- Closes three ball pockets in the underside of a piston and takes the balls' thrust.
- Datum: the block's upper face, mm downwards.
- Above: a ground bushing lies on this face. Three 4 mm balls press on it 5.3 from the axis, with 491 N between them at worst.
- Around: an M18 × 0.75 thread in the piston, from 0.2 down to 3.5. There the piston's underside lands on a stop, so nothing may stand lower.
- Through the middle: a shaft 8.97 across, already in place when the block is fitted and sticking out below it. The tool has to go over the shaft.
- It can come out again for service.
- 2,000 a year.

Balls on a flat face make the hardest contact there is here. I use 42CrMo4, induction hardened to about 55 HRC where they bear and ground on that face. Even so, I estimate about 4,700 MPa at the worst load, which may leave marks.

The bore is 9.2 mm, so the balls land 0.7 mm outside its edge and don't break it down. The block is 3.3 mm high and stays 0.2 mm inside the piston's underside.

A slot or hexagon in the middle is ruled out by the shaft. Two blind holes, 2 mm across and 13 mm apart, take a tubular pin socket: 11 mm remain between its pins for the shaft. They are 1.5 mm deep and don't reach the ball face. The outside is threaded over its whole height, with thread locker to hold it.

The model, in CadQuery:

```python
"""Retaining block. Z points up from its underside; the upper face, the brief's datum, lies at Z = 3.3."""

import math
import cadquery as cq

EDGE, LEAD_IN = 0.5, 0.3
BLOCK_M = 18
BUSH_BORE = 9.2
BLOCK_H, BLOCK_KEY_D, BLOCK_KEY_PITCH, BLOCK_KEY_DEPTH = 3.3, 2, 13, 1.5  # holes for a tubular pin socket that passes over the cam shaft


def drill_point(d):
    """Length of a 118 degree drill's point."""
    return d / 2 / math.tan(math.radians(59))


key_hole = (
    cq.Workplane("XZ")
    .polyline([
        (0, 0),
        (BLOCK_KEY_D / 2, 0),
        (BLOCK_KEY_D / 2, BLOCK_KEY_DEPTH),
        (0, BLOCK_KEY_DEPTH + drill_point(BLOCK_KEY_D)),
    ])
    .close()
    .revolve(360, (0, 0), (0, 1))
)
block = (
    cq.Workplane("XY")
    .circle(BLOCK_M / 2)
    .extrude(BLOCK_H)
    .edges("%CIRCLE")
    .chamfer(EDGE)
    .faces("<Z")
    .workplane(origin=(0, 0, 0))
    .cskHole(BUSH_BORE, BUSH_BORE + 2 * LEAD_IN, 90)
    .cut(key_hole.translate((0, BLOCK_KEY_PITCH / 2, 0)))
    .cut(key_hole.translate((0, -BLOCK_KEY_PITCH / 2, 0)))
)

result = block
```
